The outer end of a motor wheel is closed by a cover that turns with it, in mud and rain, and carries one of its two bearings; 3,000 are needed a year. From the tyre's middle plane outward, a 52 mm bearing, 15 mm wide, starts at +13.5 and brings 5 kN radially and 981 N of thrust; the hub's 152 mm bore ends at +32, with five M4 screws on a 162 mm circle and a 1.5 mm O-ring at +28. Inside, a still stator rim reaches +26.5 between 40 and 45.5 mm radius, coils reach +28.2 out to 68 mm, and a sensor 24.5 mm across reaches +38.8, facing a magnet in a 10 mm bush whose back is at +43. A tyre valve, pointing 55° out of the wheel's plane, ends at 96 mm radius and +41, 56° past one screw, and a 21 mm chuck must fit onto it.

The bearing sits deep: its middle is 22 mm in from the middle of the cover's wall, so 5 kN bends the boss with 110 N m. Ten ribs back the boss over its whole height and sweep out along the 4 mm wall. Their crests are hollowed to pass the stator rim by 3 mm. Such a shape is best die-cast; ribs are 2.5 mm at the tip, with 2° of draft and generous blends.

The load turns relative to the outer ring, so the pocket is bored 0.035 mm tight. Its floor takes the thrust. Beyond it a 46 mm room clears the sensor, and a central pocket, with 2 mm of wall left behind it, holds the magnet's bush on the axis.

A turned spigot with an O-ring groove centres and seals the cover. Between two screws the 181 mm flange is cut back to 84 mm radius, which makes room for the chuck and leaves the seal untouched.

The model, in CadQuery:

```python
"""Closed cover."""

from math import cos, hypot, radians, sin, tan
import cadquery as cq

LEAD_IN = 0.5
STOCK = 0.5  # on the faces of die castings that are turned
DRAFT, DIE_CORNER = 1.5, 1
FLANGE_R, HUB_Z = 111.5, 32
CLOSED_BORE = 152
SCREW_R = 81
SCREWS = 5
COVER_R, COVER_EDGE_Z = 90.5, 37
DOME_FOOT_R, DOME_FOOT_Z, DOME_R, DOME_Z = 73, 39, 67, 45
RELIEF_R, RELIEF_SPAN, RELIEF_RAMP, RELIEF_CORNER = 84, 47, 5, 7
COVER_WALL, SPIGOT_Z, SPIGOT_WALL, SPIGOT_PLAY = 4, 25, 4.5, 0.04
COVER_INSIDE_Z = DOME_Z - COVER_WALL
CLEAR_D, COUNTERBORE_D, SCREW_SEAT_Z = 4.5, 8.5, 36.5
CORD_GROOVE_W = 2.15
CORD_GROOVE_DEPTH = 1.15
CORD_Z = 28
BOSS_WALL, COVER_RIBS, COVER_RIB_T = 4, 10, 2.5
COVER_RIB_CREST = ((32, 14), (35, 28, 12), (DOME_R - 3, COVER_INSIDE_Z + 0.5))  # 3 mm clear of the stator rim
COVER_RIB_DRAFT, COVER_RIB_BLEND, COVER_RIB_FOOT = 2, 3, 2
SMALL_BEARING, SMALL_BEARING_Z = (25, 52, 15), 13.5
POCKET_PRESS = 0.035
SMALL_POCKET_Z = SMALL_BEARING_Z + SMALL_BEARING[2]
ENCODER_ROOM_D, BUSH_BOSS_R, BUSH_BOSS_Z, BUSH_FLOOR_Z = 46, 8, 40.5, 43
BUSH_D = 10


def polar(r, angle):
    return r * cos(radians(angle)), r * sin(radians(angle))


def lean(depth, angle=DRAFT):
    return depth * tan(radians(angle))


def turned(corners):
    """A polygon of (radius, height) corners, revolved about z; a third number rounds that corner."""
    sketch = cq.Sketch().polygon([c[:2] for c in (*corners, corners[0])])
    for corner in corners:
        if len(corner) == 3:
            sketch = sketch.reset().vertices(cq.NearestToPointSelector((*corner[:2], 0))).fillet(corner[2])
    return cq.Workplane("XZ").placeSketch(sketch.reset()).revolve(360, (0, 0, 0), (0, 1, 0))


def dish(bore):
    """The casting's section from the inside of the dome round the spigot and the flange to its outside."""
    spigot, inside, foot, joint = bore / 2 + STOCK, bore / 2 - SPIGOT_WALL, SPIGOT_Z - STOCK, HUB_Z - STOCK
    return [(DOME_R - 1.7, COVER_INSIDE_Z, 3), (inside - 0.6, DOME_FOOT_Z - COVER_WALL, 3), (inside, foot), (spigot, foot),
            (spigot + lean(joint - foot), joint - 0.1, DIE_CORNER), (COVER_R + STOCK, joint), (COVER_R + STOCK - 0.2, COVER_EDGE_Z),
            (DOME_FOOT_R, DOME_FOOT_Z, 5), (DOME_R, DOME_Z, 3)]


def spigot_profile(bore):
    """The turned spigot and joint face."""
    r = (bore - SPIGOT_PLAY) / 2
    return [(r - SPIGOT_WALL - 2, SPIGOT_Z), (r - LEAD_IN, SPIGOT_Z), (r, SPIGOT_Z + LEAD_IN), (r, HUB_Z), (COVER_R, HUB_Z)]


SMALL_POCKET_R = (SMALL_BEARING[1] - POCKET_PRESS) / 2
CLOSED_POCKET = [(SMALL_POCKET_R + LEAD_IN, SMALL_BEARING_Z), (SMALL_POCKET_R, SMALL_BEARING_Z + LEAD_IN),
                 (SMALL_POCKET_R, SMALL_POCKET_Z), (ENCODER_ROOM_D / 2 - 1, SMALL_POCKET_Z)]
BUSH_POCKET = [(BUSH_D / 2 + 0.3, BUSH_BOSS_Z), (BUSH_D / 2, BUSH_BOSS_Z + 0.3), (BUSH_D / 2, BUSH_FLOOR_Z)]


def closed_cover_casting():
    seat, top, room = SMALL_BEARING[1] / 2 - STOCK, SMALL_BEARING_Z - STOCK, ENCODER_ROOM_D / 2
    boss, floor = SMALL_BEARING[1] / 2 + BOSS_WALL, SMALL_POCKET_Z - STOCK
    # the ribs back the bearing's whole seat, and blend into its boss
    height, half = COVER_INSIDE_Z - top, 180 / COVER_RIBS
    apex = COVER_RIB_T / 2 / sin(radians(half))
    side = lean(COVER_R - apex, half)
    core = cq.Workplane(
        obj=cq.Solid.makeCone(boss, boss + lean(height, COVER_RIB_DRAFT), height, cq.Vector(0, 0, top))
    ).rotate((0, 0, 0), (0, 0, 1), 180)
    bay = (
        cq.Workplane("XY", origin=(0, 0, top))
        .polyline([(apex, 0), (COVER_R, -side), (COVER_R, side)])
        .close()
        .extrude(height, taper=COVER_RIB_DRAFT)
        .cut(core)
    )
    bay = bay.edges(
        cq.selectors.BoxSelector((boss - 10, -boss, top + 1), (boss + 10, boss, COVER_INSIDE_Z - 1))
    ).fillet(COVER_RIB_BLEND)
    bay = bay.faces(">Z").edges("not >X").fillet(COVER_RIB_FOOT)
    ribs = turned([(boss - 2, top), (boss, top), *COVER_RIB_CREST, (boss - 2, COVER_RIB_CREST[-1][1])])
    for i in range(COVER_RIBS):
        ribs = ribs.cut(bay.rotate((0, 0, 0), (0, 0, 1), i * 360 / COVER_RIBS))

    # room for the air chuck, between two screws
    middle, ramp = 180 / SCREWS, RELIEF_SPAN / 2 + RELIEF_RAMP
    edge = (
        cq.Workplane("XY", origin=(0, 0, HUB_Z - STOCK))
        .moveTo(*polar(RELIEF_R, -RELIEF_SPAN / 2))
        .threePointArc((RELIEF_R, 0), polar(RELIEF_R, RELIEF_SPAN / 2))
        .lineTo(*polar(COVER_R + 0.3, ramp))
        .lineTo(*polar(COVER_R + 2, ramp + 7))
        .lineTo(FLANGE_R, 0)
        .lineTo(*polar(COVER_R + 2, -ramp - 7))
        .lineTo(*polar(COVER_R + 0.3, -ramp))
        .close()
    )
    face = cq.Face.makeFromWires(edge.val())
    face = face.fillet2D(RELIEF_CORNER, sorted(face.Vertices(), key=lambda v: hypot(v.X, v.Y))[:4])
    relief = cq.Workplane(
        obj=cq.Solid.extrudeLinear(face, cq.Vector(-lean(1, 2), 0, 1) * (DOME_Z - HUB_Z))
    ).rotate((0, 0, 0), (0, 0, 1), middle)

    return (
        turned([(0, BUSH_BOSS_Z), (BUSH_BOSS_R, BUSH_BOSS_Z), (BUSH_BOSS_R + 1, COVER_INSIDE_Z),
                (room - lean(COVER_INSIDE_Z - floor, 2), COVER_INSIDE_Z, 1.5), (room, floor), (seat - lean(floor - top), floor, DIE_CORNER),
                (seat, top), (boss - 1, top), (boss - 1, COVER_INSIDE_Z),
                *dish(CLOSED_BORE), (0, DOME_Z)])
        .union(ribs)
        .cut(relief)
    )


def machined_cover(casting, bore, pocket):
    spigot = spigot_profile(bore)
    turning = turned([(0, 0), (0, pocket[-1][1]), *reversed(pocket), (spigot[0][0], pocket[0][1]), *spigot,
                      (COVER_R, COVER_EDGE_Z - LEAD_IN), (COVER_R - 2, COVER_EDGE_Z + 2 - LEAD_IN), (FLANGE_R, DOME_Z), (FLANGE_R, 0)])
    groove = (
        cq.Workplane("XZ")
        .moveTo(bore / 2, CORD_Z)
        .rect(2 * CORD_GROOVE_DEPTH, CORD_GROOVE_W)
        .revolve(360, (0, 0, 0), (0, 1, 0))
    )
    return (
        casting.cut(turning)
        .cut(groove)
        .copyWorkplane(cq.Workplane("XY", origin=(0, 0, DOME_Z)))
        .polarArray(SCREW_R, 0, 360, SCREWS)
        .cboreHole(CLEAR_D, COUNTERBORE_D, DOME_Z - SCREW_SEAT_Z)
    )


clear = (BUSH_POCKET[0][0], SMALL_POCKET_Z)

result = machined_cover(closed_cover_casting(), CLOSED_BORE, [*CLOSED_POCKET, clear, *BUSH_POCKET])
```
